This is the rear cover of a radio drum that pitches in a yoke under a drone, from 10° up to 90° down. It keeps light rain off and lets cooling air out. 40 a year.

Datum: the middle of the pitch axis, Y rearward, Z up.
- The front cover meets it at Y = 0: a circle of 80 mm radius with a lobe to X = 101.5, and round the pivots bosses of 51 mm radius out to X = ±102. It has 7.8 mm sockets, 1.7 mm deep, with M3 threads at (−47.5, ±57.5) and (55, ±54.5).
- The inner frame's rear face is at Y = 38.66, with M3 nuts at (±27, ±45). The contents reach Y = 66.
- Fan: 40 mm square, at Z = 43 on the rear wall, held by 2.9 mm tapping screws at (−16, 27) and (16, 59).
- Pivots enter both sides: a 29 mm nose on the left, a 17.6 mm shaft on the right. Fixed 4 mm stop pins reach in to X = ±99, 42 mm above the axis.
- Yoke: sides at X = ±104 up to 52 mm, then sloping to ±44 at 108 mm.
- Floor: 90 mm below the axis. Unpowered, the drum rests about 13° face-up.

A closed, curved cover with posts inside would need a costly mould, so at 40 a year I sinter it in PA12, open side up, and paint it. The wall is 1.2 mm, since the inner frame carries the load.

Four posts reach the frame and take its screws. Four more bosses meet the front cover with 7 mm spigots, 1.5 mm long. The 0.8 mm of play in the sockets allows for scatter between two printed pieces whose farthest spigots are 152 mm apart. The screw holes through the spigots are 3.6 mm for the same reason.

The swing shapes the outside. The rear edge is rounded to 12 mm, and the corners are turned off toward the sides so that they pass under the yoke's sloping arch. A flat at 13.5°, 85 mm from the axis, leaves 5 mm above the floor at rest.

Thickened pads hold 6 mm arc grooves, 4.2 mm deep, for the stop pins. Behind the fan, 1.2 mm bars at 5 mm pitch form the grille.

CAD program (CadQuery, mm):

```python
"""Drum rear."""

from math import acos, atan, atan2, cos, degrees, hypot, radians, sin
import cadquery as cq

SKIN = 1.2
PITCH_PIN_D = 4
PITCH_STOP_R = 42
STOP_PLAY = 1
OVERTRAVEL = 2
PITCH_OUTER = 24  # bearings 6802
PITCH_UP = 10
PITCH_DOWN = 90
DRUM_R, DRUM_REAR, BOSS_R, BOSS_X = 80, 68, 51, 102
LOBE_X, LOBE_CORNER, LOBE_CORNER_R = 101.5, (80, 32), 15
SHELL_SCREWS = [(x, s * z) for x, z in ((-47.5, 57.5), (55, 54.5)) for s in (-1, 1)]
SHELL_SPIGOT_D, SHELL_SCREW_HOLE = 7, 3.6  # a spigot round each of these screws enters the front shell; the holes are ISO 273 coarse
WEB_Y = 36
FRAME_T = 2.66
WEB_SCREWS = [(x, z) for x in (-27, 27) for z in (-45, 45)]
HEEL_ANGLE, HEEL = 13.5, 85  # the flat under the rear shell lies level when the unpowered drum rests face-up on its stop, 85 below the axis
FAN_AT = (0, 43)
FAN_SCREWS = [(-16, -16), (16, 16)]
GRILLE_D = 37
GRILLE_PITCH = 5
GRILLE_BAR = 1.2
CLEARANCE = 3.4
COUNTERBORE = 6.5


def polar(r, angle, center=(0, 0)):
    return (center[0] + r * cos(radians(angle)), center[1] + r * sin(radians(angle)))


def rounds(places, d, y0, y1):
    """A cylinder from y0 to y1 at each place."""
    return cq.Workplane("XZ", origin=(0, y0, 0)).pushPoints(places).circle(d / 2).extrude(y0 - y1)


def arc_slot(x, radius, start, end, width, depth):
    """A slot along an arc about the X axis, from x to x + depth."""
    middle = (start + end) / 2
    inner, outer = radius - width / 2, radius + width / 2
    return (
        cq.Workplane("YZ", origin=(x, 0, 0))
        .moveTo(*polar(outer, start))
        .threePointArc(polar(outer, middle), polar(outer, end))
        .threePointArc(polar(width / 2, end + 90, polar(radius, end)), polar(inner, end))
        .threePointArc(polar(inner, middle), polar(inner, start))
        .threePointArc(polar(width / 2, start - 90, polar(radius, start)), polar(outer, start))
        .close()
        .extrude(depth)
    )


def drum_outline(wall):
    """The round drum with its camera lobe: arcs and their tangents."""
    cx, cz = LOBE_CORNER
    flank = degrees(atan2(cz, cx) + acos((DRUM_R - LOBE_CORNER_R) / hypot(cx, cz)))
    gap = LOBE_X - LOBE_CORNER_R - cx
    cheek = degrees(2 * atan(gap / cz))
    on_drum = polar(DRUM_R - wall, flank)
    on_flank, on_corner, on_cheek = (polar(LOBE_CORNER_R - wall, a, LOBE_CORNER) for a in (flank, (flank + cheek) / 2, cheek))
    return (
        cq.Workplane("XZ")
        .moveTo(on_drum[0], -on_drum[1])
        .threePointArc((wall - DRUM_R, 0), on_drum)
        .lineTo(*on_flank)
        .threePointArc(on_corner, on_cheek)
        .threePointArc((LOBE_X - wall, 0), (on_cheek[0], -on_cheek[1]))
        .threePointArc((on_corner[0], -on_corner[1]), (on_flank[0], -on_flank[1]))
        .close()
    )


def drum_body(wall):
    """The rear half of the drum as a solid, smaller by wall. Its corners are turned off, so that it swings up into the yoke."""
    body = drum_outline(wall).extrude(wall - DRUM_REAR).faces(">Y").edges().fillet(12 - wall)
    low, high = BOSS_R - 4 - 1.4 * wall, BOSS_R + 61 - 1.4 * wall
    turned = (
        cq.Workplane("XY")
        .polyline([(-105, 0), (105, 0), (105, -low), (35, -high), (-35, -high), (-105, -low)])
        .close()
        .revolve(360, (0, 0), (1, 0))
    )
    heel = (
        cq.Workplane("XY")
        .box(2 * DRUM_R, 2 * DRUM_REAR, HEEL + wall, centered=(True, False, False))
        .translate((0, 0, -2 * HEEL))
        .rotate((0, 0, 0), (1, 0, 0), HEEL_ANGLE)
    )
    r = BOSS_R - wall
    boss = (
        cq.Workplane("YZ", origin=(wall - BOSS_X, 0, 0))
        .moveTo(0, -r)
        .threePointArc((r, 0), (0, r))
        .close()
        .extrude(2 * (BOSS_X - wall))
    )
    return body.intersect(turned).cut(heel).union(boss)


def stop_pads(room):
    for x in (-BOSS_X, BOSS_X - 5.4):
        pad = cq.Workplane("YZ", origin=(x, 0, 0)).circle(PITCH_STOP_R + 4.5).circle(PITCH_STOP_R - 4.5).extrude(5.4)
        room = room.cut(pad)
    return room


def pivot_openings(shell):
    """Holes for both pitch pivots, and the grooves in which the stop pins run."""
    for x, d in ((-BOSS_X, PITCH_OUTER + 6), (BOSS_X - 3, PITCH_OUTER + 1.5)):
        shell = shell.cut(cq.Workplane("YZ", origin=(x, 0, 0)).circle(d / 2).extrude(3))
    for x in (-BOSS_X, BOSS_X - 4.2):
        shell = shell.cut(arc_slot(x, PITCH_STOP_R, 90 - PITCH_DOWN - OVERTRAVEL, 90 + PITCH_UP + OVERTRAVEL, PITCH_PIN_D + 2 * STOP_PLAY, 4.2))
    return shell


def make_drum_rear():
    """Screwed to the drum frame."""
    feet_y = WEB_Y + FRAME_T
    room = (
        drum_body(SKIN)
        .cut(rounds(SHELL_SCREWS, 11, 0, 12))
        .cut(rounds(SHELL_SCREWS, 9, 0, DRUM_REAR))
        .cut(rounds(WEB_SCREWS, 9, feet_y, feet_y + DRUM_REAR))
    )
    room = stop_pads(room)

    shell = pivot_openings(drum_body(0).cut(room))
    shell = (
        shell.union(rounds(SHELL_SCREWS, SHELL_SPIGOT_D, -1.5, 0))
        .cut(rounds(SHELL_SCREWS, SHELL_SCREW_HOLE, -2, 4))
        .cut(rounds(WEB_SCREWS, CLEARANCE, feet_y - 2, feet_y + 4))
        .cut(rounds(SHELL_SCREWS, COUNTERBORE, 4, DRUM_REAR))
        .cut(rounds(WEB_SCREWS, COUNTERBORE, feet_y + 4, feet_y + DRUM_REAR))
    )

    fan = cq.Workplane("XZ", origin=(FAN_AT[0], DRUM_REAR, FAN_AT[1]))
    bars = fan.rarray(GRILLE_PITCH, 1, 6, 1).rect(GRILLE_BAR, GRILLE_D).extrude(SKIN)
    grille = fan.circle(GRILLE_D / 2).extrude(SKIN).cut(bars)
    fan_holes = fan.pushPoints(FAN_SCREWS).circle(CLEARANCE / 2).extrude(SKIN)
    return shell.cut(grille).cut(fan_holes)


result = make_drum_rear()
```
